We need 2,000 of these a year, two for each engine stand. The leg reaches forward under the hanging engine and carries a front caster. Its rear end is welded square to the front face of a 76.2 mm square beam; take that face as the datum. The caster's swivel axis is 584 mm ahead of it. The caster's pad is 100 x 70 x 9.5 mm, welded underneath, with M8 threads at 76.2 mm along the leg by 44.5 mm across. They are tapped after welding, right through the pad. On a flat floor the wheel pushes up with as much as 1.3 kN, and it trails 32 mm, so the force can act 616 mm out. A lift-out oil tray rests its edge on top of the leg from 57 to 643 mm. Nothing may stand more than 700 mm ahead of the datum.

The leg is a cantilever with 1.3 kN x 616 mm = 800 N m at the weld. A 76.2 mm square tube matches the beam's height, gives the tray a flat ledge and takes the 70 mm pad underneath. With a 4 mm wall in S355 the stress is about 32 MPa. That is low, and it keeps the long leg stiff without the weight of a heavier wall.

It is sawn square to 654 mm, which carries the tray's whole edge and ends 20 mm beyond the caster pad, leaving room for the weld. The lower wall has four 10 mm holes behind the pad's threads, so that the tap runs through. They are drilled in a jig, on one side only. Powder coat follows welding.

The model, in FreeCAD:

```python
"""Leg, stood on its rear end: the datum face is at z = 0, +z runs forward and -x faces down."""

import FreeCAD as App
import Part
from FreeCAD import Vector

CASTER_HOLES = (76.2, 44.5)
TAP_CLEAR = 10  # hole in the tube behind each M8 thread of a pad, for the tap
TUBE, TUBE_R = 76.2, 8
TUBE_WALL = 4
LEG_L = 654
FRONT_CASTER_X = -622  # swivel axis from the middle of the beam, half a TUBE behind the datum; forward is negative
LEG_HOLES = [
    (y * CASTER_HOLES[1] / 2, -FRONT_CASTER_X - TUBE / 2 + x * CASTER_HOLES[0] / 2)
    for x in (-1, 1)
    for y in (-1, 1)
]  # (y, z) on the -x face


def rounded_bar(w, h, r, length):
    bar = Part.makeBox(w, h, length, Vector(-w / 2, -h / 2, 0))
    upright = [
        e for e in bar.Edges if abs(e.Vertexes[0].Z - e.Vertexes[1].Z) > length / 2
    ]
    return bar.makeFillet(r, upright)


def box_tube(w, h, wall, r, length):
    bore = rounded_bar(w - 2 * wall, h - 2 * wall, r - wall, length)
    return rounded_bar(w, h, r, length).cut(bore)


holes = [
    Part.makeCylinder(
        TAP_CLEAR / 2,
        3 * TUBE_WALL,
        Vector(-TUBE / 2 - 3 * TUBE_WALL / 2, y, z),
        Vector(1, 0, 0),
    )
    for y, z in LEG_HOLES
]
leg = box_tube(TUBE, TUBE, TUBE_WALL, TUBE_R, LEG_L).cut(holes)

result = leg
Part.show(result)
```
